Seen from behind a chiller, with x right from the centre and z up from the ground, this part holds two 26 mm ports at x −171, z 605 and 528, whose bracket has 4.6 mm holes 19.5 mm above and below each port and passes on the customer's spanner torque. It also takes a relief-valve stem at x −171, z 479, a breaker with a 16.5 mm bush at x 150, z 607.5 and M3 threads 44 mm apart, a C20 inlet at x 161, z 482 with screws 42 mm apart, two optional nine-pin sockets at x 162, z 561.5 and 520, and three M4 earth studs in its right flange at z 355, 450 and 560. It joins the floor's rear lip below z 73, a shelf's sides at x ±189, z 385, the side panels' top flanges at z 644.8, a top cover and a mesh grille, and must let the fan's air out and a hand reach the pump strainer at x −20, z 469; 1,500 a year.

The rear needs a large opening for air and service, yet enough metal for the connections. I punch the frame from 1.5 mm DC01 steel, bend it and powder-coat it.

The opening is an inverted T: 332 mm wide up to z 416, then 228 mm wide up to z 596. The upper part gives access to the strainer and leaves a strip 76.5 mm wide on each side for ports, breaker and inlet. Side flanges 36 mm deep stiffen those strips.

The port holes are 26.5 mm, so the 26 mm ports stand clear by 0.25 mm all round. Four studs pressed in above and below them take the spanner torque.

Two ledges at the top carry the side panels. Cover screws go into clinch nuts, as 1.5 mm of sheet gives an M4 screw only 1.5 / 0.7 = 2.1 threads. The optional sockets have knockouts pushed in 0.6 mm. If the other 0.9 mm of the thickness held them all round, that would be too much: with an outline of 56 mm and a shear strength of about 270 N/mm², each would take 56 × 0.9 × 270 = 14 kN to push out, and the panel would bend long before that. So I shear each outline right through but for two ties 1.5 mm wide, at the middles of its long sides. A tie takes 270 × 0.9² × (3 × 1.5 − 0.9) / 6 = 130 Nmm to twist off, so a screwdriver pressed on one end of the knockout, 8 mm from the ties, needs only 2 × 130 / 8 = 33 N.

The part in FreeCAD (millimetres):

```python
"""Rear frame."""

import FreeCAD as App
import Part
from FreeCAD import Vector

RIGHT, FORE, UP = Vector(1, 0, 0), Vector(0, 1, 0), Vector(0, 0, 1)
BOTH = (1, -1)
SKIN, FRAME = 1.2, 1.5  # sheet: covers, frames; each is bent at a radius of its thickness
DECK = 73
LIP_Z = 45.5
SIDE_HI = 646
FRAME_HALF, FRAME_FLANGE, FRAME_LEDGE, FRAME_TOP = 190.5, 36, 22, SIDE_HI - SKIN
TAB_X = 108.5
TAB_Z = 631
TAB_SCREW_Z = 637
SHELF_Z = 401
CLINCH_HOLE = 5.4
BREAKER_X = 150
BREAKER_Z = 607.5
BREAKER_HOLES = 44
INLET_X, INLET_Z, INLET_HOLES, INLET_MOUTH = 161, 482, 42, (29.5, 22)  # IEC 60320 C20
KNOCKOUT_X, KNOCKOUT_Z, KNOCKOUT, KNOCKOUT_HOLES = 162, (561.5, 520), (19.4, 11.4, 0.6), 25  # D-sub, nine pins
KNOCKOUT_TIE, KNOCKOUT_SLIT = 1.5, 0.1  # width of the ties that hold a knockout, and of the sheared gap round it
PORT_X, RETURN_Z, SUPPLY_Z, RELIEF_Z, PORT_STUD = -171, 605, 528, 479, 19.5
PORT_D = 26


def block(x, y, z):
    """A box between two values on each axis."""
    return Part.makeBox(x[1] - x[0], y[1] - y[0], z[1] - z[0], Vector(x[0], y[0], z[0]))


def rounded_block(x, z, size, radius, y):
    """A box about x and z, between two values of y, with its corners rounded."""
    box = block((x - size[0] / 2, x + size[0] / 2), y, (z - size[1] / 2, z + size[1] / 2))
    return box.makeFillet(radius, [e for e in box.Edges if e.BoundBox.YLength > 0.1])


def holes(points, axis, d):
    """Holes through the sheets that lie under fasteners."""
    return [Part.makeCylinder(d / 2, 9, p - axis * 4.5, axis) for p in points]


def bent(outer, inner, t, way):
    """Sheet folded between an outer and an inner line, over a span along way."""
    sheet = Part.Face(Part.makePolygon(outer + inner[::-1] + outer[:1])).extrude(way)
    for line, radius in ((outer, 2 * t), (inner, t)):
        bends = [p + way * 0.5 for p in line[1:-1]]
        edges = [e for e in sheet.Edges if any((e.CenterOfMass - p).Length < 1e-4 for p in bends)]
        sheet = sheet.makeFillet(radius, edges)
    return sheet


GRILLE_SCREWS = [Vector(s * x, 0, z) for x, z in ((TAB_X, 606.5), (127, 424.5), (176.3, 337.5), (176.3, 110)) for s in BOTH]
TOP_SCREWS = [Vector(s * TAB_X, 0, TAB_SCREW_Z) for s in BOTH]
SIDE_TOP_SCREWS = [Vector(s * 178, 14, SIDE_HI) for s in BOTH]
BREAKER_SCREWS = [Vector(BREAKER_X, 0, BREAKER_Z + s * BREAKER_HOLES / 2) for s in BOTH]
INLET_SCREWS = [Vector(INLET_X + s * INLET_HOLES / 2, 0, INLET_Z) for s in BOTH]
PORT_STUDS = [Vector(PORT_X, SKIN, z + s * PORT_STUD) for z in (RETURN_Z, SUPPLY_Z) for s in BOTH]
LIP_RIVETS = [Vector(s * 177, SKIN, 52) for s in BOTH]
SHELF_RIVETS = [Vector(s * FRAME_HALF, 22, SHELF_Z - 16) for s in BOTH]
EARTHED = [Vector(FRAME_HALF, 22, z) for z in (450, 560, 355)]

back, inside, flat = SKIN + FRAME, FRAME_HALF - FRAME, FRAME_HALF - 3 * FRAME

# upper panel and posts in one sheet
edge = SKIN + FRAME_FLANGE
frame = bent(
    [Vector(x, y, LIP_Z) for x, y in ((-FRAME_HALF, edge), (-FRAME_HALF, SKIN), (FRAME_HALF, SKIN), (FRAME_HALF, edge))],
    [Vector(x, y, LIP_Z) for x, y in ((-inside, edge), (-inside, back), (inside, back), (inside, edge))],
    FRAME, UP * (FRAME_TOP - 3 * FRAME - LIP_Z))

edge = SKIN + FRAME_LEDGE
tabs = [
    bent([Vector(x, y, z) for y, z in ((SKIN, TAB_Z), (SKIN, FRAME_TOP), (edge, FRAME_TOP))],
         [Vector(x, y, z) for y, z in ((back, TAB_Z), (back, FRAME_TOP - FRAME), (edge, FRAME_TOP - FRAME))],
         FRAME, RIGHT * (flat - 144))
    for x in (144, -flat)]
tabs.append(block((-138, 138), (SKIN, back), (TAB_Z, SIDE_HI)))
frame = frame.multiFuse(tabs).removeSplitter()

frame = frame.cut(block((-166, 166), (0, 5), (DECK, 416)))
frame = frame.cut(block((-114, 114), (0, 5), (400, 596)))

cuts = holes(GRILLE_SCREWS + TOP_SCREWS, FORE, CLINCH_HOLE)
cuts += holes(SIDE_TOP_SCREWS, UP, CLINCH_HOLE)
cuts += holes(EARTHED, RIGHT, 4)
cuts += holes(LIP_RIVETS, FORE, 4.1)
cuts += holes(SHELF_RIVETS, RIGHT, 4.1)
cuts += holes(BREAKER_SCREWS + INLET_SCREWS, FORE, 3.4)
cuts += holes([Vector(PORT_X, 0, z) for z in (RETURN_Z, SUPPLY_Z)], FORE, PORT_D + 0.5)
cuts += holes(PORT_STUDS, FORE, 4)
cuts += holes([Vector(PORT_X, 0, RELIEF_Z)], FORE, 19)
cuts += holes([Vector(BREAKER_X, 0, BREAKER_Z)], FORE, 17.5)
cuts.append(rounded_block(INLET_X, INLET_Z, INLET_MOUTH, 3.5, (0, 5)))

# knockouts, pushed in part way and sheared through but for two ties
frame = frame.multiFuse([rounded_block(KNOCKOUT_X, z, KNOCKOUT, 3, (back, back + KNOCKOUT[2])) for z in KNOCKOUT_Z])
cuts += [rounded_block(KNOCKOUT_X, z, KNOCKOUT, 3, (SKIN, SKIN + KNOCKOUT[2])) for z in KNOCKOUT_Z]
for z in KNOCKOUT_Z:
    outer, inner = [rounded_block(KNOCKOUT_X, z, (KNOCKOUT[0] + s * KNOCKOUT_SLIT, KNOCKOUT[1] + s * KNOCKOUT_SLIT), 3 + s * KNOCKOUT_SLIT / 2, (0, 5)) for s in BOTH]
    ties = block((KNOCKOUT_X - KNOCKOUT_TIE / 2, KNOCKOUT_X + KNOCKOUT_TIE / 2), (0, 5), (z - 10, z + 10))
    cuts.append(outer.cut(inner).cut(ties))
cuts += holes([Vector(KNOCKOUT_X + s * KNOCKOUT_HOLES / 2, 0, z) for s in BOTH for z in KNOCKOUT_Z], FORE, 3.1)  # their screw holes are open

result = frame.cut(cuts).removeSplitter()
Part.show(result)
```
